Design the inner length of the right outer wing, from 505 to 960 mm off the aircraft's centre line. The section is 12 % thick with 2.2 % camber; the chord runs from 258 to 203 mm.

At the inner end, measured aft from the leading edge:
- 36: a pocket in the centre wing, 14.6 x 8.4 and 22.5 deep, with an M3 screw 11 mm in
- 78: a 20 mm carbon tube, which runs out to 685 and continues at 16 mm
- 119: an eight-pin plug, 16 x 8
- 170: a 6 mm pin, 25 mm into the panel

The outer length is bonded on at 960, over the 16 mm tube and a 5 mm peg at 64 % of the chord. The aileron starts at 527 and hinges at 76 % of the chord on a 2 mm rod. Its servo, 35 x 30 x 10, has its shaft 70 mm ahead of the hinge and its arm at 548, and is changed from below.

Bending reaches 45 N·m at the inner end. Range -20 to +40 °C; 100 a year.

The tubes can carry the 45 N·m: the 20 mm one has a 16.1 mm bore, so 45,000 / 456 mm³ = 99 MPa. The 16 mm one, with a 14 mm bore, goes on alone from 685; even the full 45 N·m would give it only 45,000 / 166 mm³ = 270 MPa, and such tubes stand 500 or more. The shell then only has to hold its shape, take twist and seat the aileron and servo. Sintered PA12 makes all of that in one piece without moulds, and it is painted.

- The skin is 0.8 mm. Five stringers under the upper skin and three on the lower one, 7 and 4 mm deep with the skin included, keep it from buckling between ribs.
- The shell is bonded to the tube over the first 30 mm only. The other sleeves have 0.5 mm of play, because over the remaining 425 mm the plastic shrinks by 1.9 mm more than carbon at 40 K of cooling.
- A tongue, 22 x 14 x 8, enters the centre wing's pocket and takes the one screw. The pin, 93 mm behind the tube, holds the incidence.
- The servo's posts stand in a 2 mm rib that runs from the spar to the hinge wall, so its push doesn't bend the thin skin.

The part in build123d (millimetres):

```python
"""Wing panel right.

The origin is the wing's leading edge on the aircraft's centre line; y points aft and z up. The panel is drawn as a left one and mirrored to -x.
At its inner end, x = -505, the leading edge lies at y = 10.6.
"""

import math
from build123d import *

SIDES = (1, -1)  # left, right
SKIN, RIB, END_RIB, PLAY, LEAD_IN = 0.8, 1, 2, 0.2, 0.5
FIT = 0.3  # of a sintered or laser-cut hole over what is bonded or slides in it
SPAR_FLOAT = 0.5  # of a sliding sleeve over its spar
COVER = 1
PILOT = 1.7
WING_Y, WING_Z, INCIDENCE, DIHEDRAL = 440, 275, 4, 1
SWEEP = 1.2  # of the leading edge, aft; the spar and the trailing edge sweep forward. The neutral point lies 114 behind the root's nose
JOINT_X = 505
PANEL_SPLIT = 960
TIP_X = 1420
CHORDS = [(0, 280), (JOINT_X, 258), (TIP_X, 148)]  # 0.66 m2
EDGE = 0.9
HINGE_GAP = 0.6
END_GAP = 1.5
HINGE_ROD = 2
LUG_WIDTH = 4
LUG_RADIUS = 3
HINGE_BUSH = (3.5, 3)
LUG_PLAY, LUG_FLOAT = 0.5, 0.005  # the first lug of each surface locates it; the others float by this share of their distance from it
HINGE_GRIP = (6, 7)  # a recess round the end of each hinge rod, by which it is drawn
FLAP_LINK_X = 415
AILERON_SPAN = (527, 1400)
AILERON_LUGS = (580, 770, 935, 1130, 1320)
AILERON_LINK_X = 548
PANEL_RIBS = (625, 680, 770, 865)
PANEL_STRINGERS = ((0.16, 0.265, 0.395, 0.5, 0.6), 7)
PANEL_LOWER = ((0.25, 0.41, 0.57), 4)
JOINER = (20, 16.1, 355, 685)
OUTER_SPAR = (16, 14, 560, 1250)
PIN, PIN_LENGTH, PEG, TONGUE, WING_PLUG = 6, 50, 5, (22, 14, 8), (10, 16, 8)
FAIRING_X = 557
FAIRING_Y = 481
FAIRING_SCREWS = (12, 22)
HOSE_HOLE = (32, 11)
PITOT_X = 900
PITOT_BASE = (8, 16)
ARM = 12
LINK = 70
LINK_TILT = 5
WIRE_BEND = 4
HORN = 2
LINK_OFFSET = WIRE_BEND + HORN / 2 + PLAY
SERVO, SERVO_GAP, SERVO_SHAFT, SERVO_LUG = (35, 30, 10), 3, 7, 1.5
SERVO_MIDDLE = (SERVO_GAP + SERVO[0] / 2, SERVO[1] / 2 - SERVO_SHAFT)
SERVO_HOLES = [(SERVO_MIDDLE[0], SERVO_MIDDLE[1] + way * (SERVO[1] / 2 + 3.5)) for way in SIDES]
SERVO_RIB, SERVO_WEB, SERVO_WINDOWS = 48, 36, (-26, 43)  # the rib's reach ahead of the shaft, the webs' length, the leads' ways through the rib
WING_COVER = (-15, 44)
COVER_LENGTH = 54
COVER_MARGIN = 4


def tan(degrees):
    return math.tan(math.radians(degrees))


def cos(degrees):
    return math.cos(math.radians(degrees))


def sin(degrees):
    return math.sin(math.radians(degrees))


def grid(width, length, x=0, y=0):
    """The four corners of a hole pattern."""
    return [(x + a * width / 2, y + b * length / 2) for a in SIDES for b in SIDES]


def frame(origin, x_dir, up=(0, 0, 1)):
    x = Vector(x_dir).normalized()
    return Plane(origin, x, Vector(up) - x * x.dot(Vector(up))).location


def bar(x, y, z, at=Location()):
    """A block between two values of each coordinate."""
    return Solid.make_box(x[1] - x[0], y[1] - y[0], z[1] - z[0], Plane((x[0], y[0], z[0]))).moved(at)


def rod(d, start, end, at=Location()):
    way = Vector(end) - Vector(start)
    return Solid.make_cylinder(d / 2, way.length, Plane(start, z_dir=way)).moved(at)


def post(d, x, y, z, at=Location()):
    return rod(d, (x, y, z[0]), (x, y, z[1]), at)


def half(size):
    return (-size / 2, size / 2)


FLIP = Rot(0, 180, 0)


class Foil:
    """A lifting surface along +x with its origin at the root's leading edge: four-digit sections, a blunt trailing edge and a hinge line."""

    def __init__(self, chords, thickness, camber, hinge_at, sweep=0, dihedral=0, incidence=0):
        self.chords, self.thickness, self.camber, self.hinge_at = chords, thickness, camber, hinge_at
        self.sweep, self.dihedral, self.incidence = sweep, dihedral, incidence

    def chord(self, x):
        (x0, c0), (x1, c1) = self.chords[:2] if x <= self.chords[1][0] else self.chords[-2:]
        return c0 + (c1 - c0) * (x - x0) / (x1 - x0)

    def point(self, x, aft, up):
        turn = self.incidence
        return Vector(x, aft * cos(turn) + up * sin(turn) + x * tan(self.sweep), up * cos(turn) - aft * sin(turn) + x * tan(self.dihedral))

    def heights(self, chord, f):
        """Camber and half thickness at the fraction f of the chord."""
        camber = (0.8 * f - f * f) / 0.16 if f < 0.4 else (0.2 + 0.8 * f - f * f) / 0.36
        thick = 0.2969 * math.sqrt(f) - 0.126 * f - 0.3516 * f**2 + 0.2843 * f**3 - 0.1036 * f**4
        return chord * self.camber * camber, chord * 5 * self.thickness * thick + f * EDGE / 2

    def middle(self, x, f):
        return self.point(x, f * self.chord(x), self.heights(self.chord(x), f)[0])

    def skin(self, x, s, inset=0, chord=None):
        """s runs from -1 under the trailing edge through 0 at the nose to 1 above the trailing edge."""
        chord = chord or self.chord(x)

        def on(t):
            camber, thick = self.heights(chord, t * t)
            return self.point(x, chord * t * t, camber + math.copysign(thick, t))

        way = (on(s + 1e-4) - on(s - 1e-4)).normalized()
        return on(s) + Vector(0, way.Z, -way.Y) * inset

    def curve(self, x, start, end, inset=0, count=28, chord=None):
        return Edge.make_spline([self.skin(x, start + (end - start) * k / count, inset, chord) for k in range(count + 1)], parameters=list(range(count + 1)))

    def section(self, x, inset=0, chord=None):
        end = math.sqrt(1 - max(inset, 0) * 10 / (chord or self.chord(x)))
        edge = self.curve(x, -end, end, inset, chord=chord)
        return Wire([edge, Edge.make_line(edge @ 1, edge @ 0)])

    def body(self, x0, x1, inset=0):
        return Solid.make_loft([self.section(x0, inset), self.section(x1, inset)], ruled=True)

    def hinge(self, x):
        return self.middle(x, self.hinge_at)

    def nose_radius(self, x):
        return self.heights(self.chord(x), self.hinge_at)[1]

    def hinge_frame(self, x):
        """On the hinge line: x along it, y aft."""
        return frame(self.hinge(x), self.hinge(x + 1) - self.hinge(x), (0, sin(self.incidence), cos(self.incidence)))

    def by_hinge(self, x, aft, up):
        return self.hinge(x) + self.point(0, aft, up)

    def cove(self, x0, x1, grow=0):
        """The room of a control surface; with grow, that and the rear spar's wall."""

        def outline(x):
            radius = self.nose_radius(x) + HINGE_GAP + grow
            lip = radius - (0.7 if grow else 2 * HINGE_GAP)
            ahead = -math.sqrt(radius**2 - lip**2)
            corners = [self.by_hinge(x, *p) for p in ((ahead, lip), (ahead, 20), (90, 20), (90, -20), (ahead, -20), (ahead, -lip))]
            return Wire([Edge.make_three_point_arc(corners[-1], self.by_hinge(x, -radius, 0), corners[0]), *map(Edge.make_line, corners, corners[1:])])

        return Solid.make_loft([outline(x0), outline(x1)], ruled=True)

    def surface(self, x0, x1, inset=0):
        """A control surface: the section behind the hinge, with a round nose."""

        def outline(x):
            start, end = math.sqrt(self.hinge_at), math.sqrt(1 - inset * 10 / self.chord(x))
            upper, lower = self.curve(x, start, end, inset, 4), self.curve(x, -end, -start, inset, 4)
            nose = Edge.make_three_point_arc(lower @ 1, self.by_hinge(x, inset - self.nose_radius(x), 0), upper @ 0)
            return Wire([upper, Edge.make_line(upper @ 1, lower @ 0), lower, nose])

        return Solid.make_loft([outline(x0), outline(x1)], ruled=True)

    def underside(self, x, y, along=(1, 0, 0)):
        """The plane that touches the lower skin at x, y; its z points into the wing."""
        s = -0.7
        for _ in range(5):
            s = -math.sqrt(s * s + (y - self.skin(x, s).Y) / self.chord(x))
        at = self.skin(x, s)
        normal = (self.skin(x + 1, s) - at).cross(self.skin(x, s - 0.01) - self.skin(x, s + 0.01)).normalized()
        return frame(at, Vector(along) - normal * normal.dot(Vector(along)), normal)

    def rib(self, x0, thick, windows=((0.13, 0.14), (0.48, 0.15), (0.64, 0.11))):
        """A rib with oval windows, each given by its middle and length as fractions of the chord."""
        chord = self.chord(x0)
        with BuildPart() as rib:
            with BuildSketch(Plane.YZ.offset(x0)):
                with Locations((chord / 2, 0)):
                    Rectangle(2 * chord, 120)
                for f, length in windows:
                    with Locations((self.middle(x0, f).Y, self.middle(x0, f).Z)):
                        Ellipse(length * chord / 2, 0.68 * self.heights(chord, f)[1], rotation=-self.incidence, mode=Mode.SUBTRACT)
            extrude(amount=thick)
        return rib.part

    def stringers(self, x0, x1, fractions, depth, skin=1):
        """Webs along the span, which keep the upper skin (1) or the lower one (-1) from buckling."""

        def outline(x, f):
            top = self.heights(self.chord(x), f)[1]
            return Wire.make_polygon([self.middle(x, f) + (0, aft, skin * (top + up)) for aft, up in ((-RIB / 2, -depth), (RIB / 2, -depth), (RIB / 2, 5), (-RIB / 2, 5))])

        return [Solid.make_loft([outline(x0, f), outline(x1, f)], ruled=True) for f in fractions]


WING = Foil(CHORDS, 0.12, 0.022, 0.76, SWEEP, DIHEDRAL, INCIDENCE)
WING_AT = Pos(0, WING_Y, WING_Z)
IN_WING = WING_AT.inverse()
SPAR = frame(WING.middle(0, 0.33), WING.middle(OUTER_SPAR[3], 0.33) - WING.middle(0, 0.33))
by_spar = lambda x, f: frame(WING.middle(x, f), Plane(SPAR).x_dir)
LOCK, WING_PLUG_AT, PIN_AT, PANEL_PEG = by_spar(JOINT_X, 0.14), by_spar(JOINT_X, 0.46), by_spar(JOINT_X, 0.66), by_spar(PANEL_SPLIT, 0.64)
FLAP_LINK, AILERON_LINK = (WING.hinge_frame(x) * Rot(-LINK_TILT, 0, 0) for x in (FLAP_LINK_X, AILERON_LINK_X))
TO_SERVO = Pos(0, -LINK, 0)
PITOT_AT = Pos(WING.middle(PITOT_X, 0))
FAIRING_SEATS = [WING.underside(FAIRING_X, FAIRING_Y - WING_Y + aft) for aft in FAIRING_SCREWS]


def cover_place(link):
    """The outer face of a wing servo's cover."""
    under = (link * TO_SERVO * Pos(0, SERVO_MIDDLE[1], -17)).position
    return WING.underside(under.X, under.Y, Plane(link).x_dir) * Pos(0, 0, 0.1)


def cover_holes(span):
    return grid(span[1] - span[0] - 2 * COVER_MARGIN, COVER_LENGTH - 2 * COVER_MARGIN, sum(span) / 2)


AILERON_COVER = cover_place(AILERON_LINK)


def insert_hole(d, at):
    """For a heat-set insert whose mouth is at the place given, with room for the screw's tip."""
    return post(d + 1, 0, 0, (-2 * d - 1, 0.01), at)


def along_spar(d, start, end):
    return rod(d, (start, 0, 0), (end, 0, 0), SPAR)


def along_hinge(foil, d, x0, x1):
    return rod(d, foil.hinge(x0), foil.hinge(x1))


def grip_recess(foil, x, inward):
    """Leaves the end of a hinge rod free for a pair of pliers."""
    depth = HINGE_GRIP[1] * inward
    return rod(HINGE_GRIP[0], (0, 0, 0), (-2 * depth, 0, 0), foil.hinge_frame(x + depth))


def hinge_lug(foil, x, width=LUG_WIDTH):
    at, reach = foil.hinge_frame(x), foil.nose_radius(x) + HINGE_GAP + SKIN / 2
    return bar(half(width), (-reach, 0), half(2 * LUG_RADIUS), at).fuse(rod(2 * LUG_RADIUS, (-width / 2, 0, 0), (width / 2, 0, 0), at))


def side_play(x, lugs):
    """Along the hinge, between a surface and the shell at x."""
    return round(LUG_PLAY + LUG_FLOAT * abs(x - lugs[0]), 1)


def opening(span, lugs, wall=0):
    """The ends of a surface's room."""
    return [x + outward * (max(END_GAP, side_play(x, lugs)) + wall) for x, outward in zip(span, (-1, 1))]


def lug_bush(foil, x):
    """The inner end of the bush in a lug."""
    return foil.hinge_frame(x) * Pos(LUG_WIDTH / 2 - HINGE_BUSH[1], 0, 0)


def bush_seat(at, open_end):
    """The bush is bonded in it with the waxed hinge rod through all of them, which lines them up."""
    return rod(HINGE_BUSH[0] + FIT, (min(open_end, 0), 0, 0), (HINGE_BUSH[1] + max(open_end, 0), 0, 0), at)


def cover_seat(at, x, y, holes):
    """What a flush cover needs: the frame and bosses that stay, and the recess and pilot holes that go."""
    stay = [bar((x[0] - 1.5, x[1] + 1.5), (y[0] - 1.5, y[1] + 1.5), (-4, COVER + 1.3), at), *[post(5.5, *p, (0, 8), at) for p in holes]]
    with BuildPart() as recess:
        with BuildSketch(Plane(at).offset(COVER)):
            with Locations((sum(x) / 2, sum(y) / 2)):
                RectangleRounded(x[1] - x[0] + 0.6, y[1] - y[0] + 0.6, COVER_MARGIN + 0.3)
        extrude(amount=-5)
    return stay, [recess.part, *[post(PILOT, *p, (0, 7.2), at) for p in holes]]


def servo_rib_x(link):
    """Where a wing servo's rib meets the spar."""
    return (link * TO_SERVO * Pos(SERVO_MIDDLE[0], -SERVO_RIB, 0)).position.X


def servo_bay(link, cover, span, windows=SERVO_WINDOWS):
    """Seat of a servo, with the way in for it and its linkage. Its posts stand in a rib that ties them to both skins, the spar and the hinge wall."""
    at, (x, y) = link * TO_SERVO, SERVO_MIDDLE
    stay, go = cover_seat(cover, span, half(COVER_LENGTH), cover_holes(span))
    lugs = bar(half(100), (y - SERVO[1] / 2 - 7.4, y + SERVO[1] / 2 + 7.4), (-40, SERVO_LUG), at)
    stay.append(bar(half(END_RIB), (-SERVO_RIB, LINK), half(60), at * Pos(x, 0, 0)).cut(lugs, *[rod(9, (0, aft, -2), (2 * x, aft, -2), at) for aft in windows]))
    stay += [post(5.5, *p, (SERVO_LUG / 2, 25), at) for p in SERVO_HOLES]
    stay += [bar(half(SERVO_WEB), half(END_RIB), (SERVO_LUG, 25), at * Pos(*p)) for p in SERVO_HOLES]
    go.append(bar((-2, x + SERVO[0] / 2 + 1), (y - SERVO[1] / 2 - 0.5, y + SERVO[1] / 2 + 0.5), (-3, SERVO[2] / 2 + 0.5), at))
    go += [post(PILOT, *p, (0, 6.4), at) for p in SERVO_HOLES]
    go.append(bar((-1.8 if span[0] > 0 else -LINK_OFFSET - 1.8, x + SERVO[0] / 2 + 1), (y - SERVO[1] / 2 - 1, y + SERVO[1] / 2 + 1), (-25, -2), at))
    go.append(bar((x - 4.5, x + 4.5), (y - SERVO[1] / 2 - 7.5, y + SERVO[1] / 2 + 7.5), (-25, -2), at))
    if span[0] < 0:
        go.append(bar((-LINK_OFFSET - 1.8, -LINK_OFFSET + 1.8), (-LINK, 0), (-25, -ARM + 3.2), link))
    go.append(bar((-LINK_OFFSET - 1.7 if span[0] < 0 else -2, 4), (-11, 0), (-25, -3.5), link))
    return stay, go


def wing_panel(sensors):
    """The outer panel's inner length; the left one carries the pitot probe and the antenna fairing."""
    servo_stay, servo_go = servo_bay(AILERON_LINK, AILERON_COVER, WING_COVER)
    tube, bonded = lambda x: JOINER[0] if x < JOINER[3] else OUTER_SPAR[0], JOINT_X + 30
    with BuildPart() as tongue:
        add(bar((-TONGUE[0], 1), half(TONGUE[1]), half(TONGUE[2])))
        chamfer(tongue.edges().group_by(Axis.X)[0], 2 * LEAD_IN)
    with BuildPart() as room:
        add(WING.body(JOINT_X + 1e-3, PANEL_SPLIT + 1, SKIN))
        add([WING.cove(opening(AILERON_SPAN, AILERON_LUGS, RIB)[0], PANEL_SPLIT + 2, SKIN), *WING.stringers(JOINT_X + 1, PANEL_SPLIT - 1, *PANEL_STRINGERS)], mode=Mode.SUBTRACT)
        add(WING.stringers(PANEL_RIBS[0] + RIB / 2, PANEL_SPLIT - 1, *PANEL_LOWER, skin=-1), mode=Mode.SUBTRACT)
        add([WING.rib(JOINT_X - 1, END_RIB + 1, []), WING.rib(PANEL_SPLIT - END_RIB, END_RIB + 2, [(0.13, 0.12), (0.48, 0.13)]), *[WING.rib(x, RIB) for x in PANEL_RIBS]], mode=Mode.SUBTRACT)
        add([along_spar(tube(a) + 2.4, a, b) for a, b in [(JOINT_X - 3, bonded), (PANEL_SPLIT - 12, PANEL_SPLIT + 4), *[(x - 4, x + 5) for x in (*PANEL_RIBS, servo_rib_x(AILERON_LINK))]]], mode=Mode.SUBTRACT)
        add([rod(PIN + 2.4, (-3, 0, 0), (PIN_LENGTH / 2 + 2, 0, 0), PIN_AT), bar((-3, 8), half(WING_PLUG[1] + 3), half(WING_PLUG[2] + 3), WING_PLUG_AT)], mode=Mode.SUBTRACT)
        add([rod(PEG + 2.4, (-9, 0, 0), (3, 0, 0), PANEL_PEG), along_hinge(WING, HINGE_GRIP[0] + 2, JOINT_X + 0.5, AILERON_SPAN[0]), *servo_stay], mode=Mode.SUBTRACT)
        if sensors:
            add([rod(PITOT_BASE[0] + 2.4, (0, -2, 0), (0, PITOT_BASE[1], 0), PITOT_AT), *[post(5.5, 0, 0, (-1, 7), at) for at in FAIRING_SEATS]], mode=Mode.SUBTRACT)
    with BuildPart() as wing:
        add(WING.body(JOINT_X, PANEL_SPLIT))
        add(WING.cove(opening(AILERON_SPAN, AILERON_LUGS)[0], PANEL_SPLIT + 1), mode=Mode.SUBTRACT)
        add([*[hinge_lug(WING, x) for x in AILERON_LUGS if x < PANEL_SPLIT], LOCK * tongue.part])
        add(room.part, mode=Mode.SUBTRACT)
        add(along_spar(JOINER[0] + FIT, JOINT_X - 3, bonded + 2), mode=Mode.SUBTRACT)  # bonded in the root's sleeve only
        add([along_spar(JOINER[0] + SPAR_FLOAT, bonded + 1, JOINER[3] + 3), along_spar(OUTER_SPAR[0] + SPAR_FLOAT, JOINER[3], PANEL_SPLIT + 5)], mode=Mode.SUBTRACT)
        add([rod(HINGE_ROD + PLAY, (-60, 0, 0), (440, 0, 0), AILERON_LINK), grip_recess(WING, JOINT_X, 1), rod(PEG + FIT, (-7, 0, 0), (3, 0, 0), PANEL_PEG)], mode=Mode.SUBTRACT)
        add([rod(PIN + FIT, (-3, 0, 0), (PIN_LENGTH / 2, 0, 0), PIN_AT), bar((-3, 9), half(WING_PLUG[1] + FIT), half(WING_PLUG[2] + FIT), WING_PLUG_AT)], mode=Mode.SUBTRACT)
        add([insert_hole(3, LOCK * Pos(-TONGUE[0] / 2, 0, -TONGUE[2] / 2) * FLIP), *servo_go, *[bush_seat(lug_bush(WING, x), 1) for x in AILERON_LUGS if x < PANEL_SPLIT]], mode=Mode.SUBTRACT)
        if sensors:
            add([rod(PITOT_BASE[0] + FIT, (0, -5, 0), (0, PITOT_BASE[1] + 1, 0), PITOT_AT), post(HOSE_HOLE[1], FAIRING_X, FAIRING_Y + HOSE_HOLE[0], (260, 272), IN_WING)], mode=Mode.SUBTRACT)
            add([post(PILOT, 0, 0, (-1, 6.2), at) for at in FAIRING_SEATS], mode=Mode.SUBTRACT)
    return wing.part


part = wing_panel(sensors=False)

with BuildPart() as other:
    add(part)
    mirror(about=Plane.YZ, mode=Mode.REPLACE)

result = other.part
```
